The outermost mains winding of a transformer must be held away from the soldered output joints below the coil. Design the spacer that does it.

Heights are from the upper face of the lower flange, radii from the coil's axis. The nearest joint reaches up to 4.4 mm below that face, at radius 14.7. The mains winding lies between radius 12.05 and 12.55. It needs 5.4 mm of height, and the flanges are 8.5 mm apart. Rules ask for 5.5 mm through air and 6.3 mm along surfaces. Tape is wound over both spacer and winding afterwards and should lie level. The coil runs at up to 125 °C. One goes into each of 300,000 transformers a year.

If the winding started at the flange, the straight distance to the joint would be √(2.2² + 4.4²) = 4.9 mm, too short even through air. Raising its foot by 1.5 mm would still fall just short of 6.3. I make the strip 2 mm wide, which gives √(2.2² + 6.4²) = 6.8 mm and some allowance for a turn that slips. The winding still has 6.5 mm of height for its 5.4.

The strip is adhesive barrier tape, slit to width and wound on the tape beneath, hard against the lower flange. It is built up 0.5 mm, as high as the winding beside it, so that the tape above crosses without a step and the lowest turn has a full wall to lean on.

CAD program (CadQuery, mm):

```python
"""Primary margin. Against the bottom flange, as high as the outer primary beside it.
z = 0 is at the lower ends of the transformer's pins; the flange's upper face is at z = 10.2."""

import cadquery as cq

HALF_HEIGHT = 10.3
CORE_Z = 4.3
WINDOW_HEIGHT = 11.5
BACK = HALF_HEIGHT - WINDOW_HEIGHT / 2
TUBE_D = 16.5
FLANGE = 1.2
CHANNEL_DRAFT = 0.15
FLANGE_Z = CORE_Z + BACK
INNER, AUXILIARY, SECONDARY, OUTER = range(4)
LAYERS = [2, 2, 2, 1]  # with one pitch for the climb, a layer is 5.4, 2, 8 and 5.4 wide
COVERED = [0.45, 0.34, 0.8, 0.45]  # over the enamel, or the secondary's triple insulation
BULK, TAPE = 1.1, 0.1  # a wound layer stands a tenth higher than its wire
MARGIN = 2  # barrier tape that keeps the outer primary over 6.3 from the secondary's pins
BUILDS = [BULK * layers * d for layers, d in zip(LAYERS, COVERED)]
LAYER_R = [TUBE_D / 2 + sum(BUILDS[:k]) + k * TAPE for k in range(4)]
COIL_Z = FLANGE_Z + FLANGE + CHANNEL_DRAFT
r = LAYER_R[OUTER]
build = BUILDS[OUTER]

result = (
    cq.Workplane("XY", origin=(0, 0, COIL_Z))
    .circle(r + build)
    .circle(r)
    .extrude(MARGIN)
)
```
